After an injection, one thumb must swing this guard over the needle and lock it for good, with 15 N at most. Datum: the pivot axis on the needle's hub, distances forwards.

The hub's hook has a 1.92 mm bore, 4.2 wide, with its mouth to the rear. The needle's axis lies 5.4 above. The needle is 0.8 across and its point stands 45 ahead; cover it by 2 or more.

The hub is 8.3 across its flats. Two upright side ribs, 9.4 over their crests, stand 0.3 behind the pivot. A round post, 3.7 at its end, runs along the needle to 8.8 ahead. The hub's front rim is 9.2 across and ends at 5.3.

Before use the guard lies close under an 8.3 cap round the needle, about 19° open, and must stay at any angle it is put. We make 5,000,000 devices a year, each with one.

Much here snaps or flexes, so I choose medical polypropylene, moulded with an open-and-shut tool that draws along the channel's opening. The 2.0 mm pivot bar is 0.08 tight in the hook; that friction holds any angle.

The channel ends in a closed wall 48 mm from the pivot, about 2.8 past the point. Three ribs centre the needle. A catch 0.35 thick slopes out of the wall 28.4 ahead: the needle bends it aside, then it springs back and traps it. A window in the floor lets the tool form its underside.

Two ears, 8.5 apart, ride over the hub's ribs by about 0.45 a side. They enter at 45° and hold at 60°. A rest under the thumb stops on the post 1.8° past level, so the catch is sure to close. The thumb pad has nine studs, and a curved guard ahead of it keeps the finger off the needle.

The part in build123d (millimetres):

```python
"""Shield."""

import math
from build123d import *

DRAFT, SHUT_OFF = math.tan(math.radians(0.6)), math.tan(math.radians(3))
PLAY = 0.15
SOCKET_X = 9.8
POST_D = 5
NOSE_D = 3.7
NOSE_X = 21
PIVOT_X, PIVOT_DROP, BAR_D, HOOK_R, HOOK_W = 12.2, 5.4, 2, 2, 4.2
CANNULA_D = 0.8
CAP_D = 8.3
SHIELD_OPEN = 19
SHIELD_PAST = 1.8
WIDE, NARROW, SHIELD_WALL, NECK_X = 5.8, 2, 0.9, (5.5, 15.5)
FLOOR_Z, FLOOR_T, SHIELD_L, END_Z, END_STEP = 2.6, 1, 48, 7.5, 0.7
PAD_T, BAR_L = 1.1, 7.2
PAD_LINE = [(1.6, -0.1), (7, -1, 30), (14.4, -3.5, 0.9), (17.3, 6, 15), (25.8, 10.3, 1), (31.5, 8.3)]
CHEEK_EDGE = [(12, 5, 1), (6.5, 9.3, 8), (-2.3, 10.1, 1.2), (0.2, 2.2), (1.2, -0.1)]
WALL_EDGE = [(SHIELD_L + END_STEP, 12.2, 3), (31.5, 8.7, 5)]
STUD_X, STUD_PITCH, STUD_D, STUD_H = (4.5, 7.8, 11.1), 3.2, 1.9, 0.5
RIB_X, RIB_T, RIB_TOP, BRACE_X, BRACE_TOP = (24.6, 33.2, 39.9), 0.55, 8.3, 6.1, 5.8
CATCH_X, CATCH_L = 28.4, 1.5
CATCH_T, CATCH_TOP, CATCH_ROOT, CATCH_KNEE, CATCH_TIP = 0.35, 9.7, 8.8, -0.5, 0.45
REST_X, REST_T, REST_TOP, SILL_Z = 8.2, 0.8, 3.7, 2
EAR_X, EAR_Y, EAR_TOP = -0.75, 4.2, 9
CHANNEL, CATCH_Z = NARROW - SHIELD_WALL, PIVOT_DROP + CANNULA_D / 2 + 0.85
FROM_BELOW = (Align.CENTER, Align.CENTER, Align.MIN)


def outline(rows, plane=Plane.XZ):
    """A face through the rows; a third number rounds that corner."""
    with BuildSketch(plane) as sketch:
        with BuildLine():
            Polyline([row[:2] for row in rows], close=True)
        make_face()
        for x, y, radius in (row for row in rows if len(row) > 2):
            fillet(sketch.vertices().sort_by_distance((x, y, 0))[0], radius)
    return sketch.sketch


def both_sides(rows):
    """The rows, and back along their mirror image."""
    return rows + [(x, -y, *radius) for x, y, *radius in reversed(rows)]


def post():
    """Half section of the hub's post, which carries the cannula and stops the shield."""
    return outline([(SOCKET_X - 0.2, 0), (SOCKET_X - 0.2, POST_D / 2), (NOSE_X, NOSE_D / 2, 0.15), (NOSE_X, 0)])


def shield_plan(inset, lean, end):
    """Wide at the hub and narrow along the cannula; the sides lean out by lean for each mm of height."""
    with BuildPart() as plan:
        for z in (-5, 13):
            out = (z - FLOOR_Z) * lean - inset
            wide, narrow, (x0, x1) = WIDE + out, NARROW + out, (x - inset / 3 for x in NECK_X)
            with BuildSketch(Plane.XY.offset(z)):
                with BuildLine():
                    Polyline((-4, 0), (-4, wide), (x0, wide))
                    Bezier((x0, wide), ((x0 + x1) / 2, wide), ((x0 + x1) / 2, narrow), (x1, narrow))
                    Polyline((x1, narrow), (end + z * lean, narrow), (end + z * lean, 0))
                    mirror(about=Plane.XZ)
                make_face()
        loft(ruled=True)
    return plan.part


def pad_strip():
    """The side view of the thumb pad, and of the finger guard that runs on from it."""
    under = outline([*PAD_LINE, (PAD_LINE[-1][0], -10), (PAD_LINE[0][0], -10)], Plane.XY)
    with BuildSketch(Plane.XZ) as strip:
        with BuildLine():
            add([edge for edge in under.edges() if edge.bounding_box().min.Y > -9])
            offset(amount=PAD_T / 2)
        make_face()
    return strip.sketch


def catch_window():
    """The room under the catch, down through the floor."""
    with BuildPart() as window:
        for z in (FLOOR_Z - 0.5, CATCH_TOP):
            depth = CATCH_TOP - z
            with BuildSketch(Plane.XY.offset(z)):
                with Locations((CATCH_X, -CHANNEL - 0.08 - depth * DRAFT)):
                    Rectangle(CATCH_L + 0.05 + 2 * depth * SHUT_OFF, CHANNEL + CATCH_TIP + depth * (DRAFT + SHUT_OFF), align=(Align.CENTER, Align.MIN))
        loft()
        top = CATCH_ROOT + 0.1
        under = [(-NARROW, 0), (NARROW, 0), (NARROW, CATCH_Z), (CATCH_TIP, CATCH_Z), (CATCH_TIP - CATCH_T / 2, CATCH_Z + 0.4), (CATCH_KNEE - CATCH_T / 2, top), (-NARROW, top)]
        extrude(outline(under, Plane.YZ), SHIELD_L, dir=(1, 0, 0), mode=Mode.INTERSECT)
    return window.part


def cross_rib(x, thickness, rows):
    """A rib across the shield, with draft; a row is z and y of its one side."""
    with BuildPart() as rib:
        extrude(outline([(y, z) for z, y in both_sides(rows)], Plane.YZ.offset(x)), thickness, both=True)
        wedge = [(z, thickness / 2 + (RIB_TOP - z) * DRAFT) for z in (-2, RIB_TOP + 1)]
        extrude(outline([(x + half, z) for z, half in both_sides(wedge)]), 2 * WIDE, both=True, mode=Mode.INTERSECT)
    return rib.part


floor, root, apex, bend, peak, tail = FLOOR_Z + FLOOR_T, PAD_LINE[0], *PAD_LINE[2:]
with BuildPart() as shield:
    # Cheeks, which stand on the pad
    add(shield_plan(0, -DRAFT, SHIELD_L))
    extrude(outline([*PAD_LINE[:4], peak[:2], *CHEEK_EDGE]), 2 * WIDE, both=True, mode=Mode.INTERSECT)
    # Channel, ahead of the guard
    with BuildPart():
        top = NARROW + 10 * DRAFT
        extrude(outline([(-NARROW, FLOOR_Z, 0.7), (NARROW, FLOOR_Z, 0.7), (top, FLOOR_Z + 10), (-top, FLOOR_Z + 10)], Plane.YZ), 2 * SHIELD_L)
        side = [(SHIELD_L - 0.1, FLOOR_Z - 0.1, 1), (SHIELD_L, END_Z), (SHIELD_L + END_STEP, END_Z), *WALL_EDGE, peak, bend, apex[:2], (tail[0], FLOOR_Z - 0.1)]
        extrude(outline(side), WIDE, both=True, mode=Mode.INTERSECT)
    # Thumb pad and finger guard, whose wings taper into the channel's walls
    with BuildPart():
        extrude(pad_strip(), WIDE + 0.1, both=True)
        wing = [(0, WIDE + 1), (peak[0] + 0.3, WIDE + 1), (peak[0] + 1, NARROW + 1.2, 3), (tail[0], NARROW - 0.2)]
        extrude(outline(both_sides(wing), Plane.XY), 15, both=True, mode=Mode.INTERSECT)
    # Room for hub and cannula
    with BuildPart(mode=Mode.SUBTRACT):
        extrude(outline([(-5, root[1]), *PAD_LINE[:4], peak[:2], (peak[0], 14), (-5, 14)]), WIDE, both=True)
        extrude(pad_strip(), WIDE, both=True, mode=Mode.SUBTRACT)
        with Locations((SHIELD_L / 2, 0, floor)):
            Box(SHIELD_L, 2 * WIDE, 10, align=FROM_BELOW)
        add(shield_plan(SHIELD_WALL, DRAFT, SHIELD_L - FLOOR_T), mode=Mode.INTERSECT)
    with Locations((SHIELD_L, 0, END_Z + 1.1)):
        Box(4, 2 * CHANNEL, 5, align=FROM_BELOW, mode=Mode.SUBTRACT)
    # Saddle between the wings, in which the cap lies as delivered
    with Locations(Location((0, 0, 0), (0, -SHIELD_OPEN, 0)) * Location((peak[0], 0, PIVOT_DROP))):
        Cylinder(CAP_D / 2 + PLAY, 16, rotation=(0, 90, 0), mode=Mode.SUBTRACT)
    # Pivot bar between two hangers
    with BuildPart():
        extrude(outline([(0, BAR_D / 2), (0, -BAR_D / 2), (HOOK_R + 0.6, -1.1), (BRACE_X, -0.9), (BRACE_X, 0.6), (HOOK_R, 1.3)]), BAR_L / 2, both=True)
        with Locations((0, 0, 0.3)):
            Box(3 * BRACE_X, HOOK_W + 2 * PLAY, BAR_D, align=FROM_BELOW, mode=Mode.SUBTRACT)
    Box(2 * (HOOK_R + 2 * PLAY), HOOK_W + 2 * PLAY, 2 * BAR_D, mode=Mode.SUBTRACT)
    Cylinder(BAR_D / 2, BAR_L, rotation=(90, 0, 0))
    # Studs for the thumb
    ball = (STUD_D**2 / 4 + STUD_H**2) / (2 * STUD_H)
    for x in STUD_X:
        point, normal = shield.part.find_intersection_points(Axis((x, 0, -10), (0, 0, 1)))[0]
        with Locations(Plane(point + normal * (STUD_H - ball), x_dir=(0, 1, 0), z_dir=normal)):
            with GridLocations(STUD_PITCH, 0, 3, 1):
                Sphere(ball, arc_size1=15, align=None)
    # Rest under the thumb, which stops the shut shield on the hub's post
    with BuildPart():
        add(cross_rib(REST_X, REST_T, [(-1.5, WIDE), (REST_TOP, WIDE)]))
        add(shield_plan(SHIELD_WALL / 2, 0, SHIELD_L), mode=Mode.INTERSECT)
        add(revolve(post(), Axis.X, mode=Mode.PRIVATE).moved(Location((-PIVOT_X, 0, PIVOT_DROP))).rotate(Axis.Y, SHIELD_PAST), mode=Mode.SUBTRACT)
    # Ribs that centre the cannula, and a brace between the cheeks, whose hidden sill takes a push on the shield's end to the hub
    rib = [(floor - 0.2, CHANNEL + 0.2), (RIB_TOP, CHANNEL + 0.2),
           (RIB_TOP - 1.3, CANNULA_D / 2 + 0.13), (floor + 0.1, CANNULA_D / 2 + 0.1)]
    brace = [(-0.7, WIDE - 0.5), (BRACE_TOP, WIDE - 0.5), (BRACE_TOP - 0.5, EAR_Y + 0.1), (SILL_Z, EAR_Y)]
    add([cross_rib(x, RIB_T, rib) for x in RIB_X] + [cross_rib(BRACE_X, RIB_T, brace)])
    # A window in the floor, and over it the catch, which slopes out of the wall and traps the cannula before the ears click
    add(catch_window(), mode=Mode.SUBTRACT)
    catch = [(-CHANNEL - 0.1, CATCH_TOP), (CATCH_KNEE + 0.05, CATCH_ROOT, 2), (CATCH_TIP, CATCH_Z), (CATCH_TIP - CATCH_T + 0.05, CATCH_Z + 0.1),
             (CATCH_KNEE - CATCH_T, CATCH_ROOT, 0.25), (-CHANNEL - 0.2, CATCH_ROOT)]
    extrude(outline(catch, Plane.YZ.offset(CATCH_X)), CATCH_L / 2, both=True)
    # Ears that click behind the hub's ribs: 45 deg to enter, 60 deg to hold
    with BuildPart():
        rise = WIDE - SHIELD_WALL + 0.15 - EAR_Y
        for side in (1, -1):
            ear = [(EAR_X - rise, side * (EAR_Y + rise)), (EAR_X, side * EAR_Y, 0.1), (EAR_X + rise / math.tan(math.radians(60)), side * (EAR_Y + rise))]
            extrude(outline(ear, Plane.XY), EAR_TOP, dir=(0, 0, 1))
        extrude(outline([CHEEK_EDGE[0][:2], *CHEEK_EDGE[1:]]), WIDE, both=True, mode=Mode.INTERSECT)

result = shield.part
```
